Each of the two hinges of a robot's front hatch needs a barrel that joins the hatch's arm to the hinge pin.

From the middle of the arm, along the pin's axis:
- The arm is a folded channel of 3 mm aluminium, 88 mm wide outside. Its two flanks end 4 mm above the pin's axis and may be notched for the barrel.
- The arm's front skin is 16 mm ahead of the axis, measured to its outside.
- Fixed lugs stand at 46 mm on either side.
- The pin is 10 mm. It runs in two flanged polymer bushes, 12 mm outside and 10 long, with flanges 1.5 mm thick.
- The hatch weighs 14 kg and opens by 60 degrees. Assume that a 500 N shove on the open hatch reaches one hinge.
- Rain and dust; no greasing. Six a year.

A plain tube through both flanks suits this, in 6061-T6 so that it can be welded to the arm. I start from 20 mm bar and drill it through at 11.5 mm, which leaves 0.5 mm to ream out to the bushes' 12 mm once it is welded. The 4 mm wall is thick enough to weld against 3 mm sheet, and 20 mm outside leaves 3 mm to the inside of the arm's front skin.

It is 88 mm long, flush with the flanks. With a 1.5 mm bush flange at each end, 0.5 mm of play remains to each lug, so the hatch swings freely and hardly shifts sideways.

Half of the hatch's weight and the shove make about 570 N, or 285 N on each bush. Over 10 x 10 mm that is 2.9 MPa, low for a dry polymer bush.

Welding pulls the bore out of true, so it is reamed afterwards, both seats in line. A 0.5 mm chamfer leads the bushes in.

The part in build123d (millimetres):

```python
"""Hinge knuckle."""

from build123d import *

ARM_HALF = 44
KNUCKLE_D = 20
KNUCKLE_BORE = 12
HERE = Location()
BASE = (Align.CENTER, Align.CENTER, Align.MIN)


def rod(d, z0, z1, places=(HERE,), mode=Mode.ADD):
    with Locations(*(p * Pos(0, 0, z0) for p in places)):
        Cylinder(d / 2, z1 - z0, align=BASE, mode=mode)


EDGE = 0.5  # lead-in chamfers

with BuildPart() as part:
    rod(KNUCKLE_D, -ARM_HALF, ARM_HALF)
    rod(KNUCKLE_BORE, -ARM_HALF, ARM_HALF, mode=Mode.SUBTRACT)
    chamfer(part.edges().filter_by(GeomType.CIRCLE), EDGE)

result = part.part
```
